Two square steel tubes slide one in the other to move a leg trainer's crank over a bed, and small guides between them carry the load. The outer tube measures 46 mm inside, the inner one 40 mm outside with 4 mm corner radii, and both walls are 2 mm thick; each guide stays with one tube, on a packing shim of nominally 0.5 mm, and nothing may stand out beyond the far side of that wall. The tubes are gauged after coating, and the shims chosen from none and 0.3 to 1 mm, for 0.05 to 0.2 mm of play. The highest load on one guide is 1.5 kN at 12 mm/s over a 250 mm stroke, dry, above bedding. Six are used in each machine, 720 a year.

Dry sliding on coated steel above bedding calls for a plastic that needs no grease, so the guide is acetal. The gap is 3 mm; 2.4 mm of pad and 0.5 mm of shim leave 0.1 mm on each side.

The pad is 40 mm long and 30 mm wide, just inside the 32 mm flat between the inner tube's corners. 1.5 kN on this face is about 1.3 MPa.

Two pegs, 18 mm apart, hold it without screw heads in the sliding gap. They are 6.08 mm in diameter, for a press fit in 6 mm holes, and 1.8 mm long, so that the same pad serves with any shim or none. Without a shim they end 0.2 mm short of the wall's far side; pegs of 2.3 mm would stand out by 0.3 mm, which the brief forbids. With the nominal shim they reach 1.3 mm into the wall, and with the thickest, of 1 mm, still 0.8 mm, of which 0.5 mm is at full diameter. That is a light press fit, but the play of at most 0.2 mm can't let them out, and the load presses the pad on its seat as hard as on the sliding tube, so that friction there takes most of the drag.

At 720 a year each pad is milled from plate, pegs first, then faced to thickness. The leading and trailing edges have 0.8 mm chamfers, so that they ride over the coating.

The part in build123d (millimetres):

```python
"""Boom pad."""

from build123d import *

PAD = (40, 30, 2.4)
PAD_LEAD = 0.8
PEG_D, PEG_Y, PEG_L, PEG_TIGHT, PEG_LEAD = 6, 9, 1.8, 0.08, 0.3  # the pegs stay within the 2 mm wall even without a shim
UP, DOWN = (Align.CENTER, Align.CENTER, Align.MIN), (Align.CENTER, Align.CENTER, Align.MAX)
PEGS = (PEG_Y, -PEG_Y)
width = PAD[1]
pegs = PEGS

with BuildPart() as pad:
    Box(PAD[0], width, PAD[2], align=UP)
    chamfer(pad.edges().filter_by(Axis.Y).group_by(Axis.Z)[-1], PAD_LEAD)
    with Locations(*[(0, y) for y in pegs]):
        Cylinder((PEG_D + PEG_TIGHT) / 2, PEG_L, align=DOWN)
    chamfer(pad.edges().group_by(Axis.Z)[0], PEG_LEAD)

result = pad.part
```
